On the back of a service robot, at waist height, are an emergency stop and a power button. Design what holds them to the steel frame.

Datum is the top face of the frame's waist flange and the robot's centre line. The buttons' axes are level, 41 mm up: the stop 26 mm to one side, with an M22 thread and a 30 mm collar, and the power button 26 mm to the other, with an M19 thread. Their seats face backward, 91 mm behind the centre. The flange's edge lies 92 mm behind over its middle 66 mm, then curves away at a radius of 76. The plastic body shell starts 96 mm behind.

Allow for a 200 N blow on the stop. The threads are 14 mm long; the thicker nut takes 5. One per robot, 150 yearly.

A hard hit on the stop governs: 200 N x 41 mm = 8.2 N m where the part meets the flange. An upright plate 86 wide and 3 thick sees 64 MPa there on average and perhaps double on the stop's side, still within S235. It is laser-cut flat and welded along its foot, so it needs no bend and no screws.

The width follows from both neighbours. It gives 17 mm beyond each button's axis, which covers the stop's 30 mm collar. At 43 mm from the centre the flange's curved edge is still 91.3 mm back, so the whole foot stands on steel.

The weld shapes the foot. A blow pulls at the back of the foot, where only 1 mm of flange is left, 0.3 at the ends: no room for a fillet. One in front alone, with 3 mm legs and a 2.1 mm throat, would see 130 MPa on average and some 260 on the stop's side, beyond S235. So the foot's back edge has a 2 mm bevel at 45 degrees, ground after cutting and filled flush with weld, besides the fillet in front. With 2 mm between that seam's middle and the plate's front, the seam sees 24 MPa on average and some 48 on the stop's side.

The plate is 58 high, again 17 above the axes, with top corners of radius 6. The holes are 22.3 and 19.2 for the two threads. With 3 mm of plate and a 5 mm nut, 6 mm of thread stays spare. It is powder-coated with the frame.

CAD program (OpenSCAD, mm):

```openscad
// Button bracket, drawn flat: x runs to the robot's left, y up from the flange's top face, z forward from the buttons' seats, 91 mm behind the centre.

$fn = 96;

SIDES = [1, -1];  // left, right
WAIST_Z = 905;
WAIST_T = 6;
BUTTON_Z = 952;
BUTTON_X = 26;
BUTTON_T = 3;
STOP_HOLE = 22.3;
POWER_HOLE = 19.2;
FOOT_BEVEL = 2;  // at 45 degrees, filled flush with weld: the flange leaves no room for a fillet behind

BUTTON_HIGH = BUTTON_Z - WAIST_Z - WAIST_T;
WIDTH = 2 * BUTTON_X + 34;
HEIGHT = BUTTON_HIGH + 17;
CORNER_R = 6;
eps = 0.01;

module outline() {
    holes = [STOP_HOLE, POWER_HOLE];
    difference() {
        hull() {
            translate([-WIDTH / 2, 0])
                square([WIDTH, HEIGHT - CORNER_R]);
            for (s = SIDES)
                translate([s * (WIDTH / 2 - CORNER_R), HEIGHT - CORNER_R])
                    circle(CORNER_R);
        }
        for (i = [0, 1])
            translate([SIDES[i] * BUTTON_X, BUTTON_HIGH])
                circle(d = holes[i]);
    }
}

module bracket() {
    difference() {
        linear_extrude(BUTTON_T)
            outline();
        // the foot's back edge
        translate([-WIDTH / 2 - 1, 0, 0])
            rotate([90, 0, 90])
                linear_extrude(WIDTH + 2)
                    polygon([
                        [-eps, -eps],
                        [FOOT_BEVEL + eps, -eps],
                        [-eps, FOOT_BEVEL + eps]
                    ]);
    }
}

bracket();
```
